Wanted: the wheel of a 90:1 worm drive that turns a small indexing table. Dimensions are from the wheel's axis and middle plane.
- Worm: one right-hand start, module 0.5, pressure angle 14.5 degrees, pitch diameter 13, tip 13.8, root 11.55 mm. Steel of 450 HB, greased. Its axis is 29 mm away, in the middle plane.
- Spindle: ground seat of 32.02 mm. Its flange rests on the wheel's upper face, 4 mm above the middle, with four 3.4 mm holes on a 38 mm circle for M3 screws that reach 5 mm in.
- Room: a 48 mm bore, and 4.5 mm below the middle plane.
- Torque: 1.5 N m rated, 3 N m peak, both ways.
- Backlash: about 0.05 degrees at the nominal centres.
- Yearly need: 300.

Ninety teeth of module 0.5 give a pitch diameter of 45 mm, which fits the 29 mm centres. Peak torque puts 3 N m / 22.5 mm = 133 N on the teeth. Phosphor bronze runs well against the hard worm and takes the wear.

A plain gap would touch the round worm at one point. Each flank therefore has a seat at mid-face, 3.2 mm wide and 0.05 mm deep, that follows the worm's curve. A second pass of the hob cuts it, and lapping with the wheel's own worm finishes it.

At mid-face the gaps are 0.02 mm wider than half the pitch, which is 0.05 degrees of backlash.

The outside is 46.2 mm, 0.9 mm clear of the bore around it. The bore is 32 mm, so the wheel is warmed and shrunk on its seat. Four M3 threads run through the 8 mm width, with about 1.4 mm of metal between thread and tooth roots.

CAD program (CadQuery, mm):

```python
"""Worm wheel."""

from math import acos, atan, cos, degrees, pi, radians, sin, sqrt, tan
import cadquery as cq

BREAK = 0.3  # broken edges
MODULE, TEETH, PRESSURE, BACKLASH = 0.5, 90, 14.5, 0.02  # at 14.5 degrees two teeth or more always carry
WORM_PD = 13
WHEEL_PD = MODULE * TEETH
LEAD = pi * MODULE
LEAD_ANGLE = degrees(atan(MODULE / WORM_PD))  # 2.2 degrees: the worm locks itself
WRAP = 0.05  # depth of the seat that wraps the worm, in each flank of the wheel
FLANK_R = WORM_PD / 2 / sin(radians(PRESSURE))  # the worm's flank, across the wheel's face
WRAP_W = sqrt(8 * FLANK_R * WRAP)  # 3.2 of line contact a tooth: 220 MPa at rated torque, 320 at the peak
AXIS_X = (WHEEL_PD + WORM_PD) / 2
WHEEL_W, WHEEL_BORE, WHEEL_SCREW_CIRCLE = 8, 32, 38
WHEEL_OD, THROAT_D = 46.2, WHEEL_PD + 2 * MODULE


def tooth_gap(z):
    """The gap after the first tooth at height z: involute flanks, turned along the helix and hollowed to the worm's curve."""
    pitch_r, involute = WHEEL_PD / 2, lambda a: tan(a) - a
    middle = pi / TEETH + z * tan(radians(LEAD_ANGLE)) / pitch_r
    width = LEAD / 2 + BACKLASH - 2 * min(z**2 / (2 * FLANK_R), WRAP)

    def flank(r, side):
        half = width / WHEEL_PD + involute(acos(pitch_r * cos(radians(PRESSURE)) / r)) - involute(radians(PRESSURE))
        return (r * cos(middle + side * half), r * sin(middle + side * half))

    radii = (pitch_r - 1.25 * MODULE, pitch_r, WHEEL_OD / 2 + 0.1)
    a, b = ([flank(r, side) for r in radii] for side in (-1, 1))
    return (
        cq.Workplane("XY", origin=(0, 0, z))
        .moveTo(*a[0])
        .threePointArc(a[1], a[2])
        .lineTo(*b[2])
        .threePointArc(b[1], b[0])
        .close()
        .val()
    )


# The gaps run straight through, and only the seat at the middle of the face wraps the worm
gap = cq.Workplane("XY")
for heights in ((-WHEEL_W, -WRAP_W / 2), (-WRAP_W / 2, 0, WRAP_W / 2), (WRAP_W / 2, WHEEL_W)):
    gap = gap.union(cq.Solid.makeLoft([tooth_gap(z) for z in heights]))
gaps = cq.Workplane("XY").polarArray(0, 0, 360, TEETH).eachpoint(lambda loc: gap.val().moved(loc))

wheel = (
    cq.Workplane("XY")
    .cylinder(WHEEL_W, WHEEL_OD / 2)
    .cut(cq.Solid.makeTorus(AXIS_X, AXIS_X - THROAT_D / 2))
    .faces(">Z")
    .workplane(origin=(0, 0, 0))
    .hole(WHEEL_BORE)
    .edges("%CIRCLE")
    .filter(lambda e: abs(2 * e.radius() - WHEEL_BORE) < 1e-3)
    .chamfer(BREAK)
    .faces(">Z")
    .workplane(origin=(0, 0, 0))
    .polarArray(WHEEL_SCREW_CIRCLE / 2, 45, 360, 4)
    .hole(3)  # M3
    .cut(gaps)
)

result = wheel
```
